An extending rack rail, left or right, needs a last sliding piece that carries the rear post's bracket, 60,000 a year, safe from rust indoors. It runs in a channel: with x outward from its web's outer face and z from mid-height, the lips' inner faces are at x = 3.1 and their edges at z = ±12.75, the rolled edges close at z = ±16.4 to 17.95, and a panel stands 1.8 mm high within z = ±9, sloping off beyond. Closed, this piece may lie between 25 and 456 mm behind the front post; it travels 327.5 mm, until a sprung tongue on the panel, 10 mm wide with its tip at 371.5 mm and pressing outward on the inside of this piece, must stop it, and there it carries 31 N·m, while the bracket's strap, 2 mm thick and 19.5 mm high, lies inside it with three 4.2 mm holes at 418, 433 and 448 mm.

The channel holds this piece behind its lips, and the bracket needs a flat seat between them, so the section is a hat: crown outward, brims behind the lips. It is 1.5 mm S355, punched, roll formed, cut off and zinc plated. The section is symmetric, so it fits either hand.

The crown is 25.2 mm high, and its walls run on the lips' edges with 0.15 mm of play. Each brim leans 25°, so its heel sits 0.25 mm off the channel's web and its edge 0.25 mm off the lip. Straight brims would leave the thin sheet loose in that 3.1 mm groove.

The crown's inner face is 3.55 mm above the panel, enough for the 2 mm strap and 1 mm rivet heads. With a modulus of about 370 mm³, 31 N·m gives some 80 MPa.

A tab near the front of the crown, its tip 44 mm behind the post when closed, leans in by 1.5 mm and meets the tongue after 327.5 mm. It is pushed in once the piece is in the channel.

The model, in CadQuery:

```python
"""Rear member. A hat section whose brims run behind the lips of the channel, the middle member.

x runs outward from the inner face of the web of the rail's fixed front member, 3.75 mm inward of
the channel web's outer face; y runs rearward from the front post, with the rail closed; z is from mid-height.
"""

from math import cos, radians, sin, tan
import cadquery as cq

BEND = 0.8  # inside radius, in thicknesses
T, THIN = 2, 1.5  # front member and bracket; the two sliding members
THIN_R = BEND * THIN
THIN_RO = THIN_R + THIN
PLAY = 0.25
DEPTH = 10.6  # x of the crown's outer face
END = 456  # rear end of the three members, closed
MIDDLE_X0, MIDDLE_X1 = T + PLAY, DEPTH - T - PLAY
REAR_FROM = 27.5
CROWN_Z = 12.6  # half the crown's height; its walls run on the edges of the middle member's lips
BRIM_X = MIDDLE_X0 + THIN + PLAY
BRIM_LEAN = 25
BRIM = (MIDDLE_X1 - THIN - PLAY - BRIM_X - THIN_RO + THIN_R * cos(radians(BRIM_LEAN))) / sin(radians(BRIM_LEAN))  # its flat
STOP_L, STOP_W, STOP_ANGLE = 12, 8, 7
REAR_STOP = 44
RIVETS = [418, 433, 448]
RIVET_HOLE = 4.2

crown, radius = DEPTH - THIN / 2, THIN_R + THIN / 2
heel = BRIM_X + THIN_RO


def brim(r, along):
    """The point of the brim at r from the axis of its bend, this far along its flat."""
    c, s = cos(radians(BRIM_LEAN)), sin(radians(BRIM_LEAN))
    return heel - r * c + along * s, CROWN_Z + THIN_R + r * s + along * c


# Half the hat section, mirrored
member = (
    cq.Workplane("XZ", origin=(0, REAR_FROM, 0))
    .moveTo(DEPTH, 0)
    .lineTo(DEPTH, CROWN_Z - THIN_RO)
    .tangentArcPoint((DEPTH - THIN_RO, CROWN_Z), relative=False)
    .lineTo(heel, CROWN_Z)
    .tangentArcPoint(brim(THIN_R, 0), relative=False)
    .lineTo(*brim(THIN_R, BRIM))
    .lineTo(*brim(THIN_RO, BRIM))
    .lineTo(*brim(THIN_RO, 0))
    .tangentArcPoint((heel, CROWN_Z - THIN), relative=False)
    .lineTo(DEPTH - THIN_RO, CROWN_Z - THIN)
    .tangentArcPoint((DEPTH - THIN, CROWN_Z - THIN_RO), relative=False)
    .lineTo(DEPTH - THIN, 0)
    .close()
    .extrude(REAR_FROM - END)
    .mirror("XY", union=True)
)

rivet_holes = (
    cq.Workplane("YZ", origin=(DEPTH, 0, 0))
    .pushPoints([(y, 0) for y in RIVETS])
    .circle(RIVET_HOLE / 2)
    .extrude(-DEPTH)
)
member = member.cut(rivet_holes)

# Stop tab, pushed in once it is in the middle member
slits = (
    cq.Workplane("YZ", origin=(crown, REAR_STOP - STOP_L / 2, 0))
    .rarray(1, STOP_W + THIN, 1, 2)
    .slot2D(STOP_L + 2 * THIN, THIN)
    .extrude(THIN / 2, both=True)
)
tab_room = (
    cq.Workplane("YZ", origin=(crown, REAR_STOP - (STOP_L - THIN / 2) / 2, 0))
    .rect(STOP_L + 1.5 * THIN, STOP_W + THIN)
    .extrude(THIN / 2, both=True)
    .union(slits)
)

root = REAR_STOP - STOP_L
setback = radius * tan(radians(STOP_ANGLE / 2))  # from the root to either end of the bend


def stop(r, along):
    """The point of the stop tab at r from the axis of its bend, this far along its flat."""
    c, s = cos(radians(STOP_ANGLE)), sin(radians(STOP_ANGLE))
    return DEPTH - THIN_RO + r * c - along * s, root - setback + r * s + along * c


tab = (
    cq.Workplane("XY")
    .moveTo(DEPTH - THIN, root - THIN)
    .lineTo(DEPTH, root - THIN)
    .lineTo(DEPTH, root - setback)
    .tangentArcPoint(stop(THIN_RO, 0), relative=False)
    .lineTo(*stop(THIN_RO, STOP_L - setback))
    .lineTo(*stop(THIN_R, STOP_L - setback))
    .lineTo(*stop(THIN_R, 0))
    .tangentArcPoint((DEPTH - THIN, root - setback), relative=False)
    .close()
    .extrude(STOP_W / 2, both=True)
)

result = member.cut(tab_room).union(tab)
```
